This is the lid of a duct crawler's hull, and everything above the hull stands on it. Datum: the hull's centre, x to the left, y to the tail, z = 0 on the hull's top.

- Hull opening 66 × 96. Foam ring round it, 76.5 × 107 outside, 4.5 wide, 1.5 thick.
- Hull threads: M3 at (±41.5, ±41).
- Camera shoe, flush with your top: 50 wide, 3 thick, R4.5 corners, centred on x = 9, y −74.8 to 72. M3 screws from below at (−5.25 and 23.25, −72), (−10.5 and 28.5, 41).
- Circuit board below: M3 at (±25, ±32).
- Lamp bracket: M3 at (−41, −13 and −29).
- Tail box: M4 at (±28, 76.5), ledge from y = 72 to 81, body beyond. The tether pulls it rearward with 100 N at z = −3.5.
- Cable plugs, 22.3 × 5, pass at (9, 40).

Chains, 7.9 wide, run centred on x = ±56, so their inner sides are at ±52. 100 a year.

Several faces at different depths must agree, so the deck is milled from 6061-T6 plate. It is 94 × 157 mm, clear of the chains, and ends where the tail box begins.

Thickness follows from the tail. The pull acts 9.5 mm below a 6 mm deck's top and tips the box about its ledge's front edge: 100 × 9.5 / 4.5 = 211 N on two M4 screws. The screws reach 5 mm into its thread, which holds that easily.

The shoe's recess is 3 mm deep with 0.25 mm of play all round. The 3 mm left under it still take the board's M3 threads.

A groove 1 mm deep holds the foam ring and squeezes it by a third when the deck is down on the hull. Four countersunk holes keep the hull screws flush. The cable way is 26 × 8 mm, enough for the largest plug.

The part in build123d (millimetres):

```python
"""Deck. The hull's lid; underside on z = 0."""

from build123d import *

CLEAR = {2: 2.4, 3: 3.4, 4: 4.5}  # clearance holes
SINK_D = 6.8  # countersink for ISO 10642 M3
RAIL_X = 41.5
RAIL_SCREW_Y = 41
SMALL_LEAD_IN = 0.3
DECK_W, DECK_T, DECK_R, DECK_FRONT = 94, 6, 3, -76
DECK_REAR = 81
GASKET_W = 4.5
GASKET_GROOVE = 1
GASKET_OUT_W = 76.5
GASKET_OUT_L = 107
GASKET_R = 10
GASKET_PLAY = 0.4
WAY_W = 26
WAY_L = 8
WAY_R = 3.5
WAY_Y = 40
CAMERA_X = 9
BOX = 50
HOUSING_REAR = 72
SHOE_T, SHOE_FRONT, SHOE_R, SHOE_PLAY = 3, -74.8, 4.5, 0.25  # let into the deck
SHOE_SCREW_PAIRS = ((28.5, -72), (39, 41))  # span and place
TAIL_LEDGE = DECK_REAR - HOUSING_REAR
TAIL_SCREW_SPAN = 56
LAMP_X = -40
PIVOT_Y = -21
STALK_FLATS = 11
DISC_T = 5.5
BRACKET_SCREW_OUT = 12
BRACKET_SCREW_SPAN = 16
BRACKET_X = LAMP_X + STALK_FLATS / 2 + DISC_T  # the upright's face toward the lamp
BOARD_HOLES = [(x, y) for x in (-25, 25) for y in (-32, 32)]
SHOE_L, SHOE_Y = HOUSING_REAR - SHOE_FRONT, (HOUSING_REAR + SHOE_FRONT) / 2
RAIL_SCREWS = [(x, y) for x in (RAIL_X, -RAIL_X) for y in (-RAIL_SCREW_Y, RAIL_SCREW_Y)]
SHOE_SCREWS = [(CAMERA_X + s * span / 2, y) for span, y in SHOE_SCREW_PAIRS for s in (-1, 1)]
BRACKET_SCREWS = [(BRACKET_X - BRACKET_SCREW_OUT, PIVOT_Y + s * BRACKET_SCREW_SPAN / 2) for s in (-1, 1)]
LEDGE_Y = DECK_REAR - TAIL_LEDGE / 2
TAIL_SCREWS = [(s * TAIL_SCREW_SPAN / 2, LEDGE_Y) for s in (-1, 1)]


def gasket_outline(play=0.0):
    with BuildSketch(mode=Mode.PRIVATE) as frame:
        RectangleRounded(GASKET_OUT_W + 2 * play, GASKET_OUT_L + 2 * play, GASKET_R + play)
        RectangleRounded(GASKET_OUT_W - 2 * (GASKET_W + play), GASKET_OUT_L - 2 * (GASKET_W + play), GASKET_R - GASKET_W - play, mode=Mode.SUBTRACT)
    return frame.sketch


def way_outline(grown=0.0):
    with BuildSketch(mode=Mode.PRIVATE) as way:
        RectangleRounded(WAY_W + 2 * grown, WAY_L + 2 * grown, WAY_R + grown)
    return way.sketch


with BuildPart() as deck:
    with BuildSketch():
        with Locations((0, (DECK_FRONT + DECK_REAR) / 2)):
            RectangleRounded(DECK_W, DECK_REAR - DECK_FRONT, DECK_R)
    extrude(amount=DECK_T)
    extrude(gasket_outline(GASKET_PLAY), amount=GASKET_GROOVE, mode=Mode.SUBTRACT)
    with BuildSketch(Plane.XY.offset(DECK_T)):
        with Locations((CAMERA_X, SHOE_Y)):
            RectangleRounded(BOX + 2 * SHOE_PLAY, SHOE_L + 2 * SHOE_PLAY, SHOE_R + SHOE_PLAY)
    extrude(amount=-SHOE_T, mode=Mode.SUBTRACT)
    chamfer(deck.edges().group_by(Axis.Z)[-1], SMALL_LEAD_IN)
    with BuildSketch():
        with Locations((CAMERA_X, WAY_Y)):
            add(way_outline())
        with Locations(*SHOE_SCREWS):
            Circle(CLEAR[3] / 2)
        with Locations(*BRACKET_SCREWS, *BOARD_HOLES):
            Circle(3 / 2)
        with Locations(*TAIL_SCREWS):
            Circle(4 / 2)
    extrude(amount=DECK_T, mode=Mode.SUBTRACT)
    with Locations(*[(x, y, DECK_T) for x, y in RAIL_SCREWS]):
        CounterSinkHole(CLEAR[3] / 2, SINK_D / 2, counter_sink_angle=90)

result = deck.part
```
